Two wheels turn a chip conveyor's side chains round at the tail without driving them, at 14 rpm for two shifts a day; 400 are needed a year. Each runs on a fixed 16 mm axle with a bronze bush 16 x 22 x 25 and a lip seal 16 x 22 x 4 at either end, while the chain's 19.05 mm rollers go round with their pins at a radius of 31.75 mm, between link plates 9.4 mm apart, and the casing's wall stands 20 mm from the chain's middle with a 1.5 mm thrust washer before it. Coolant with steel fines stands 18 mm below the axis, and in a jam each run of the belt can pull with 1,580 N, which puts 2 x 1,580 / 2 = 1,580 N on each wheel.

Rollers wear the rim and grit threatens the bearing, so the wheel is turned from C45, its rim is hardened, and then the bore is ground.

**Rim.** It is a plain disc, since it drives nothing. Rollers would just touch at 2 × (31.75 − 9.525) = 44.45 mm; 43.6 leaves 0.4 mm of play for the small shifts of links that go round as chords. It is 8 mm wide, 0.7 mm clear of the plates on each side, and 1.5 mm bevels lead it in between them.

**Hub.** At 32 mm across it stays 18 − 16 = 2 mm above the coolant and keeps 5 mm of steel round the bush. Its length of 36 mm takes bush and both seals, 33 mm together, and ends 0.5 mm short of the washer.

**Bore.** One straight 22 mm seat holds bush and seals. In a jam the bush sees 1,580 / (16 × 25) = 4 N/mm², little for bronze at this speed.

CAD program (CadQuery, mm):

```python
"""Tail wheel."""

import cadquery as cq

TAIL_WHEEL_D, TAIL_WHEEL_T, TAIL_RIM_LEAD, TAIL_HUB_D, TAIL_HUB_L, TAIL_FILLET = 43.6, 8, 1.5, 32, 36, 1
EDGE_BREAK = 0.5
BUSH_D = 22

hub = cq.Workplane("XY").cylinder(TAIL_HUB_L, TAIL_HUB_D / 2)

wheel = (
    cq.Workplane("XY")
    .cylinder(TAIL_WHEEL_T, TAIL_WHEEL_D / 2)
    .edges("%CIRCLE")
    .chamfer(TAIL_RIM_LEAD)
    .union(hub)
    .faces(">Z")
    .workplane(origin=(0, 0, 0))
    .hole(BUSH_D)  # H7, for the bush and both seals
)
wheel = wheel.edges("%CIRCLE").edges(cq.selectors.RadiusNthSelector(0)).chamfer(EDGE_BREAK)
wheel = (
    wheel.edges("%CIRCLE")
    .edges(cq.selectors.RadiusNthSelector(2))
    .edges(">>Z[1] or <<Z[1]")
    .fillet(TAIL_FILLET)
)

result = wheel
```
